- Cover for the lamps on top of a small classroom robot. It must spread their light evenly, keep neighbouring lamps apart, and come in and out without tools before the board below is fitted.
- Datum: the roof's upper face and the axis of its round hole. The hole is 55 mm wide with a 0.4 mm countersink; the roof is 2.5 mm thick.
- Three slots in the hole's edge, 120° apart, are 7 mm wide and reach to radius 28.95.
- The lamp board comes up from below afterwards. Its upper face is 5 mm under the datum and it is 1 mm thick. It has three notches 6.6 mm wide, from radius 26.3 outward, turned 30° from the slots.
- Lamps: 7 x 7 at 4.5 mm without the corners, and a ring of 16 at radius 23.5.
- Two rows of three soldered pins, 2.54 mm apart, stand 1 mm above the board, 17.5 mm either side of the axis. One of the board's notches is in line with the middles of the two rows, and the 7 x 7 lamps are square to that line.
- Indoors, handled by children. 250 a year.

The disc has to glow, so I print it solid in translucent PETG, keys on the bed, support under the rest of the underside, and the visible face up. Each of the 45 matrix lamps gets a cell 3.3 mm square under a 0.9 mm skin; the 1.2 mm walls between cells keep the dots apart. The cells' roofs are short bridges. Over the ring runs one channel with a 60° gable, which prints without support. With no walls across it, the ring's lamps, 9.2 mm apart, run together and aren't kept apart as the brief asks. So it has 16 walls 1.2 mm thick, midway between the lamps, from the underside up to the gable. The brief doesn't say at what angle the ring's lamps stand. I ask the lamp board's designer to set one of them in line with the middles of the two rows of pins, and the rest every 22.5° from it; the walls are drawn to suit.

Three lugs, 6 mm wide and 1.3 mm high, drop through the roof's slots and turn 30° under the roof, with 0.1 mm to spare. Alone they could turn back. So each lug reaches down as a key, 0.2 mm past the lamp board's underside; once the board is up, its notches hold the keys with 0.3 mm a side. Any lug fits any slot, so the disc also locks a third of a turn out, with its cells 30° askew over the lamps. From above, the brim hides the lugs, so the lug in line with the two recesses has a groove down the outside of its key, 1.5 mm wide and 0.5 mm deep, which shows from the side. It goes in at the slot 30° from the board's notch that is in line with the pins. I ask the roof's designer to mark that slot with a dot in the upper face, 1.5 mm wide and 0.4 mm deep, at radius 28.9 and 5.5 mm to one side of the slot's middle; it shows while the disc is put in, and the brim then hides it. The two marks guide the hand, but they don't stop a disc that is put in wrong.

The body runs in the hole with 0.25 mm of play, and a 45° cone centres it on the countersink. The 60 mm brim hides the slots. Two shallow recesses clear the soldered pins.

The part in CadQuery (millimetres):

```python
"""Light disc. A diffuser with a channel over the ring of lamps, and a cell over each lamp of the matrix.
The axis of the roof's hole is the z axis, and the roof's upper face is at z = 79."""

import math
import cadquery as cq

TOP = 79
SHELL_WALL = 2.5
DISC_Y = -47
DISC_D, DISC_TOP, DISC_FACE = 60, 83, 81.5
DISC_RIM = (21, 22.6, 26)  # radius of the face, and of the rim's flat, inside and outside
DISC_EDGE, DISC_GAP = 0.8, 0.6
DISC_SKIN, DISC_SEAT_D, DISC_SKIRT, DISC_PLAY = 0.9, 55, 1.6, 0.25
DISC_LUGS = 3
DISC_LUG = (1.2, 6, 1.3)
DISC_KEY_R = 26.6
KEY_MARK = (0.5, 1.5)  # depth and width of the groove in one key
MATRIX_LAMPS = 7
MATRIX_PITCH = 4.5
RING_LAMPS, RING_WALL = 16, 1.2  # the first lamp is in line with the rows of pins
GRID_R, GRID_CELL, GABLE = 21.3, 3.3, 60  # a cell in the disc over each lamp of the matrix, and a gabled channel over the ring
LEAD_IN = 0.4
BOARD_T = 1.6
MAIN_Z = 69.4
HEADER_H = 2
HEADER_PITCH = 2.54
LIGHT_Z = MAIN_Z + BOARD_T + HEADER_H
LIGHT_HEADERS = [(side * 17.5, DISC_Y, 90 + 90 * side) for side in (-1, 1)]  # x, y and angle of the two rows of soldered pins, with y from the robot's middle


def tan(angle):
    return math.tan(math.radians(angle))


MATRIX = [[((i - MATRIX_LAMPS // 2) * MATRIX_PITCH, (k - MATRIX_LAMPS // 2) * MATRIX_PITCH) for i in range(MATRIX_LAMPS) if {i, k} - {0, MATRIX_LAMPS - 1}] for k in range(MATRIX_LAMPS)]

face, inner, outer = DISC_RIM
(reach, width, height), low = DISC_LUG, LIGHT_Z - 0.2
seat, foot, brim, cone = DISC_SEAT_D / 2 - DISC_PLAY, TOP - SHELL_WALL - height - 0.1, TOP + DISC_GAP, TOP - LEAD_IN - DISC_PLAY + 0.1
skirt = seat - DISC_SKIRT
eaves = DISC_FACE - (skirt - GRID_R) / 2 * tan(GABLE)
channel = [(GRID_R, foot), (GRID_R, eaves), ((GRID_R + skirt) / 2, DISC_FACE), (skirt, eaves), (skirt, foot)]

disc = (
    cq.Workplane("XZ")
    .polyline([(0, foot), *channel, (seat - LEAD_IN, foot), (seat, foot + LEAD_IN), (seat, cone),
               (seat + brim - cone, brim), (DISC_D / 2, brim), (DISC_D / 2, brim + DISC_EDGE), (outer, DISC_TOP), (inner, DISC_TOP), (face, DISC_FACE), (0, DISC_FACE)])
    .close()
    .revolve(360, (0, 0, 0), (0, 1, 0))
)

base = cq.Workplane("XY", origin=(0, 0, foot))
cells = (
    base.pushPoints([lamp for row in MATRIX for lamp in row])
    .rect(GRID_CELL, GRID_CELL)
    .extrude(DISC_FACE - DISC_SKIN - foot)
)
# walls midway between the ring's lamps, 0.1 into the channel's sides and roof
walls = (
    base.polarArray((GRID_R + skirt) / 2, 180 / RING_LAMPS, 360, RING_LAMPS)
    .rect(skirt - GRID_R + 0.2, RING_WALL)
    .extrude(DISC_FACE - foot + 0.1)
)
# room for the soldered ends of the header pins
pins = (
    base.pushPoints([(x, y - DISC_Y) for x, y, _ in LIGHT_HEADERS])
    .slot2D(3 * HEADER_PITCH + 1, HEADER_PITCH + 0.3, 90)
    .extrude(1.2)
)
lugs = (
    base.polarArray(DISC_SEAT_D / 2, 0, 360, DISC_LUGS)
    .rect(2 * reach, width)
    .extrude(height)
)
keys = (
    cq.Workplane("XY", origin=(0, 0, low))
    .polarArray((DISC_KEY_R + DISC_SEAT_D / 2 + reach) / 2, 0, 360, DISC_LUGS)
    .rect(DISC_SEAT_D / 2 + reach - DISC_KEY_R, width)
    .extrude(foot - low)
)
# a groove marks the key that goes in at the roof's dot
groove = (
    cq.Workplane("XY", origin=(DISC_SEAT_D / 2 + reach, 0, low))
    .box(2 * KEY_MARK[0], KEY_MARK[1], 2 * (foot - low))
)

result = (
    disc.cut(cells)
    .union(walls)
    .cut(pins)
    .union(lugs)
    .union(keys)
    .faces("<Z").edges().chamfer(LEAD_IN)
    .cut(groove)
)
```
